- Stiffens a rubber wiper at the end of a linear carriage and takes its fixing screws.
- Datum: x from rail centre, z from 7 mm above the rail's foot.
- Lies flat on a plastic end cap that is 58.8 mm wide and reaches from z 1.2 to 33.8, its top corners chamfered 1.4 mm and its bottom ones rounded to 2 mm. Rubber must cover the part's edges within that outline.
- Two M3 button head screws at x ±14, z 27.3, clamp it to the cap.
- An M6 grease fitting passes through at x 0, z 28.
- Rail: 28 mm wide at z 14.5, 19 mm at the waist, top at z 19. The rubber next to it must be free to flex.
- Load: screw clamping and up to 5 N of wiper drag.
- Coolant mist, up to 70 °C.
- Quantity: 100,000 a year.

Rubber alone would creep under the screw heads and let the wiper shift. A steel plate carries the clamping instead. DC01, 0.8 mm thick, is pierced and blanked, then phosphated so that the rubber bonds.

The outline stays 0.8 mm inside the cap's, which leaves a rubber rim all round. The opening follows the rail at a distance of 2.4 mm, so there is soft rubber between steel and rail. It ignores the rail's small ball grooves, which keeps the punch simple.

Holes of 3.4 mm take the M3 screws and leave 0.2 mm a side for centring the wiper. The grease fitting gets a 6.4 mm hole. Corners are rounded to 0.5 mm for the tool's sake.

The model, in CadQuery:

```python
"""Seal core. It lies on the face that meets the end cap, so the brief's z is y here."""

import cadquery as cq

RAIL = [(14, -7), (14, 0.2), (9.5, 4.7), (9.5, 9.4), (14, 13.9), (14, 15.1), (10.1, 19)]
CAP_W = 58.8
CAP_BOTTOM = 1.2
CAP_TOP = 33.8
CAP_CORNER = 1.4
PORT_Z = 28
SCREW_CLEAR = 3.4
SEAL_SCREWS = [(side * 14, 27.3) for side in (1, -1)]
PUNCH_R = 0.5
CORE_T, CORE_INSET, CORE_GAP, PORT_CLEAR = 0.8, 0.8, 2.4, 6.4


def mirrored(half):
    return half + [(-x, z) for x, z in reversed(half)]


def rail_section(gap):
    """The rail's section with a gap all round."""
    return cq.Workplane("XY").polyline(mirrored(RAIL)).close().offset2D(gap, "intersection")


core = (
    cq.Workplane("XY")
    .moveTo(0, (CAP_TOP + CAP_BOTTOM) / 2)
    .rect(CAP_W - 2 * CORE_INSET, CAP_TOP - CAP_BOTTOM - 2 * CORE_INSET)
    .extrude(CORE_T)
    .edges("|Z")
    .chamfer(CAP_CORNER)
    .cut(rail_section(CORE_GAP).extrude(CORE_T))
    .edges("|Z")
    .fillet(PUNCH_R)
)

result = (
    core.faces(">Z")
    .workplane(origin=(0, 0, 0))
    .pushPoints(SEAL_SCREWS)
    .hole(SCREW_CLEAR)
    .pushPoints([(0, PORT_Z)])
    .hole(PORT_CLEAR)
)
```
